Below a delivery robot's cargo opening, this cover closes a U-shaped gap in the rear shell and hides the door, which slides down behind it. Heights are from the floor and the rest from the robot's upright axis, in mm: the gap runs from 394 to 600 high and is up to 290 wide, the shell's inner face has a radius of 209, and the moving door's outer face one of 204.5. Door tracks reach out to x ±156. The shell offers four cored bosses for 2.9 mm screws, facing forward at y 106, x ±171, heights 480 and 582. Knees and luggage knock against it indoors; 2,000 a year.

Shell and door leave only 4.5 mm between them, and that settles the wall. At 2.6 mm, lying against the shell's inside, the panel keeps 1.85 mm from the moving door.

It follows the shell's curve from 380 to 600 mm high, so its foot is tucked 14 mm below the gap's edge. At x ±163 it turns forward in two webs that pass outside the door tracks. They stiffen the curved wall and carry four 18 mm ears, 3 mm thick, which screw to the bosses from inside. No screw shows.

ABS is moulded with 1 degree of draft on the webs, fed where the shell hides the mark. A shallow curved recess, about 145 mm wide, decorates the front. It is the weak place for knocks and for filling the mould, so it is only 0.6 mm deep. That leaves about 2 mm of wall, which in bending bears three fifths of what the full 2.6 mm does. A recess of 1.5 mm would leave about 1.15 mm, which bears only a fifth.

CAD program (build123d, mm):

```python
"""Lower panel."""

import math
from functools import cache
from build123d import *

WALL, SHELL_WALL = 3, 3.5
DRAFT = 1
BODY_R = 425 / 2
SILL_Z = 600
PANEL_FOOT = 380
PANEL_HALF = 163
PANEL_EAR_X, PANEL_EAR_Y, PANEL_EAR_Z = 171, 106, (480, 582)
SMILE_W, SMILE_Z, SMILE_DEPTH = 150, (400, 440), 0.6  # leaves about 2 mm of wall
CLEAR = {3: 3.4, 4: 4.5, 5: 5.5, 6: 6.6}


def tan(angle):
    return math.tan(math.radians(angle))


def both(points):
    """The points, and their mirror images across x = 0."""
    return [(side * p[0], *p[1:]) for p in points for side in (1, -1)]


def across(y, way=1):
    """A sketch plane at y with z up, whose normal is +y (way 1) or -y (way -1)."""
    return Plane((0, y, 0), x_dir=(-way, 0, 0), z_dir=(0, way, 0))


def sloped(z, angle, y=0):
    """A plane through (0, y, z) that falls toward the door side."""
    return Plane((0, y, z), x_dir=(1, 0, 0), z_dir=(0, tan(angle), 1))


def drum(r, z0=0, z1=1100):
    """An upright cylinder with its seam at the side."""
    return Solid.make_cylinder(r, z1 - z0, Plane.XY.offset(z0))


def smile(depth, grow=0):
    """The shallow recess of the lower panel."""
    with BuildPart() as recess:
        with BuildSketch(across(170)):
            with BuildLine():
                half, (low, high) = SMILE_W / 2 + 2 * grow, SMILE_Z
                ThreePointArc((-half, high + grow), (0, low - grow), (half, high + grow))
                ThreePointArc((half, high + grow), (0, high + 8 + grow), (-half, high + grow))
            make_face()
            fillet(vertices(), 4 + grow)
        extrude(amount=45, taper=-DRAFT)
        add(drum(BODY_R - SHELL_WALL - depth), mode=Mode.SUBTRACT)
    return recess.part


@cache
def panel_form(inset=0):
    """The lower panel with the two webs that carry its ears."""
    with BuildPart() as form:
        with BuildSketch(across(PANEL_EAR_Y - WALL)):
            Polygon((-PANEL_HALF + inset, 300), (PANEL_HALF - inset, 300), (PANEL_HALF - inset, 700), (-PANEL_HALF + inset, 700), align=None)
        extrude(amount=120, taper=DRAFT)
        add(drum(BODY_R - SHELL_WALL - 0.05 - inset), mode=Mode.INTERSECT)
    return form.part


with BuildPart() as panel:
    add(panel_form() - panel_form(2.6))
    split(bisect_by=sloped(SILL_Z, 0.6, BODY_R), keep=Keep.BOTTOM)
    split(bisect_by=sloped(PANEL_FOOT, -0.6, BODY_R))
    add(smile(SMILE_DEPTH), mode=Mode.SUBTRACT)
    with BuildSketch(across(PANEL_EAR_Y - WALL)):  # ears
        with Locations(both([(PANEL_EAR_X - 1, z) for z in PANEL_EAR_Z])):
            RectangleRounded(18, 18, 1)
        with Locations(both([(PANEL_EAR_X, z) for z in PANEL_EAR_Z])):
            Circle(CLEAR[3] / 2, mode=Mode.SUBTRACT)
    extrude(amount=WALL)

result = panel.part
```
